A robot joint has a round aluminium housing whose rear end is cut on a slant and closed by a plastic cap. Something must keep dust and splashes out between the two.

- Housing: 120 mm outside diameter, 4 mm wall, its rim cut flat at 18° from square to the axis.
- Cap: its rim, 2.4 mm wide, stops 2 mm from the housing's rim all the way round, held by three M3 screws. The cap tapers, so its outer edge is 58.6 mm from the axis at the slant's highest point and 60.6 mm at the lowest.
- Ribs on the cap reach past the seal into the housing, up to 55.6 mm from the axis. The two nearest the slant's highest point stand 45° to either side of it.
- Sealing to IP54; the cap comes off for service, and the seal should stay on the housing.
- 1,500 a year.

A round housing cut at 18° has an oval rim, longer by 1/cos 18° = 1.051 in one direction. A round ring would have to be pulled to shape, so this one is cut oval: 125.5 × 119.4 mm outside, 117.8 × 112 mm inside.

The inner edge follows the housing's bore and there leaves the cap's ribs 0.4 mm. Being square to the slanted rim, it leans 2 × sin 18° = 0.6 mm across the gap, toward the low side. Under the cap it therefore meets the two ribs nearest the highest point by about 0.1 mm, which soft foam yields. The outer edge corresponds to a radius of 59.7 mm, 0.3 mm inside the housing's outline, so the foam doesn't stand out over the housing's rim. At the highest point, though, it reaches 59.1 mm under the cap's edge at 58.6 mm, and shows there as a lip of about 0.5 mm. That costs looks, not sealing.

Foam 3 mm thick is squeezed to the 2 mm gap, by a third. It can therefore follow a painted rim and a moulded one under only three small screws. Being flat and of one thickness, it is cut from sheet on a steel-rule die, which is cheap at this number. Adhesive holds it to the housing when the cap is lifted.

The part in FreeCAD (millimetres):

```python
"""Large cap gasket."""

import math
import FreeCAD as App
import Part
from FreeCAD import Vector

CAP_SLANT = 18
GASKET_T = 3

radius = 60
wall = 4

stretch = 1 / math.cos(math.radians(CAP_SLANT))


def ellipse_prism(r):
    ellipse = Part.Ellipse(Vector(0, 0, 0), r * stretch, r)
    face = Part.Face(Part.Wire(ellipse.toShape()))
    return face.extrude(Vector(0, 0, GASKET_T))


gasket = ellipse_prism(radius - 0.3).cut(ellipse_prism(radius - wall))

result = gasket
Part.show(result)
```
